- Job: guide a freezer rack's drawer at its upper edge, hold its rear down when drawn, and give its catches something to grip.
- Datum: rack's front edge, middle plane, underside.
- Fixed to an upright (0 to 25 mm deep) and a back flange (from 544 mm), inner faces at 69.2 mm; back wall at 558.2 mm.
- Drawer: half-width 67.5 mm, top at 87.6 mm, rear at 558.2 mm when shut. It may lift 1 mm.
- On the drawer's top, from its rear: sprung teeth at 36.5 mm, 57.5 to 61.5 mm from the middle, 2 mm high; rigid lugs with their catching face at 26 mm, 59.5 to 63.5 mm from the middle, 0.5 mm high. The lugs must catch at 360 mm of travel, the teeth shortly before and once near 150 mm.
- Side dimples reach 68.6 mm, at 80.6 mm height, and must enter smoothly.
- Keep outside 56 mm from the middle.
- Lift: up to 14 N on the pair. -80 °C, no grease.
- 4,000 a year, left and right.

Side guide and hold-down together make an angle. It is 0.8 mm stainless 304, laser cut and folded.

The upright leaf is 16 mm deep and leaves the drawer 0.9 mm a side. The lip is 10 mm wide, so its edge lies 59.2 mm from the middle and covers 2.3 mm of each tooth. Its underside is at 88.6 mm, 1.0 mm above the drawer.

The lugs catch at 558.2 - 26 - 360 = 172 mm, so a notch starts there. It is 20 mm long and 6 mm deep, which takes the lug's full width. A second notch at the same distance from the other end gives the click near 150 mm. It also makes the rail symmetrical, so one piece serves both sides.

The dimples stand 0.2 mm into the leaf's face. A lead-in 0.4 mm deep at 10° is belt-ground inside each end to receive them. Outer edges are broken by 0.2 mm; the notches stay square so that the lugs hold.

The model, in CadQuery:

```python
"""Rail. Its lip holds the rear of a drawn drawer down. Both ends are alike, so that it serves either side.

Origin at mid-length, on the upright leaf's outer face and level with the lip's top: 278.7 behind the rack's front edge,
69.2 from its middle plane and 89.4 above its underside. The lip points to -X, toward the middle plane.
"""

from math import radians, tan
import cadquery as cq

T = 0.8
CORNER = 2 * T
EDGE_R = 1.5  # on free corners that gloves meet
EDGE_BREAK = 0.2  # brushed onto both sides of the cut edges of pieces that can't be tumbled
LENGTH = 559
BODY_L = LENGTH - CORNER
RAIL_H = 16
RAIL_LIP = 10
RAMP_DEEP, RAMP_ANGLE, RAMP_H = 0.4, 10, 13  # leads the drawer and its dimples in between the rails
RAMP_L = RAMP_DEEP / tan(radians(RAMP_ANGLE))
STOP_Y, STOP_L, STOP_W = 172, 20, 6  # notch in the lip for the drawer's pawl and lug


def free_corners(piece, t=T):
    """The edges across the sheet at the corners of a piece's blank."""
    return piece.edges().filter(lambda edge: abs(edge.Length() - t) < 0.001)


def cut_edges(piece, t=T):
    """The edges on both sides of the sheet, along the outline of a piece's blank."""
    # only the bend lines run the full length, as the outline is rounded at its corners
    return piece.edges().filter(lambda edge: t + 0.001 < edge.Length() < BODY_L - EDGE_R)


rail = (
    cq.Workplane("XZ")
    .moveTo(0, -RAIL_H)
    .lineTo(0, -CORNER)
    .tangentArcPoint((-CORNER, 0), relative=False)
    .lineTo(-RAIL_LIP, 0)
    .lineTo(-RAIL_LIP, -T)
    .lineTo(-CORNER, -T)
    .tangentArcPoint((-T, -CORNER), relative=False)
    .lineTo(-T, -RAIL_H)
    .close()
    .extrude(BODY_L / 2, both=True)
)
rail = free_corners(rail).fillet(EDGE_R)
rail = cut_edges(rail).chamfer(EDGE_BREAK)

notches = (  # their edges are only deburred, and stay square for the lugs
    cq.Workplane("XY", origin=(-RAIL_LIP, 0, 0))
    .moveTo(-STOP_W / 2, 0)
    .rect(STOP_W, BODY_L)
    .extrude(-T)
    .rarray(1, BODY_L - 2 * STOP_Y - STOP_L, 1, 2)
    .rect(2 * STOP_W, STOP_L)
    .extrude(-T)
    .edges("|Z")
    .fillet(EDGE_R)
)

ramp = (
    cq.Workplane("XY", origin=(0, 0, -RAIL_H))
    .polyline([(-T, BODY_L / 2), (-T, BODY_L / 2 - RAMP_L), (RAMP_DEEP - T, BODY_L / 2)])
    .close()
    .extrude(RAMP_H)
)

result = rail.cut(notches).cut(ramp).cut(ramp.mirror("XZ"))
```
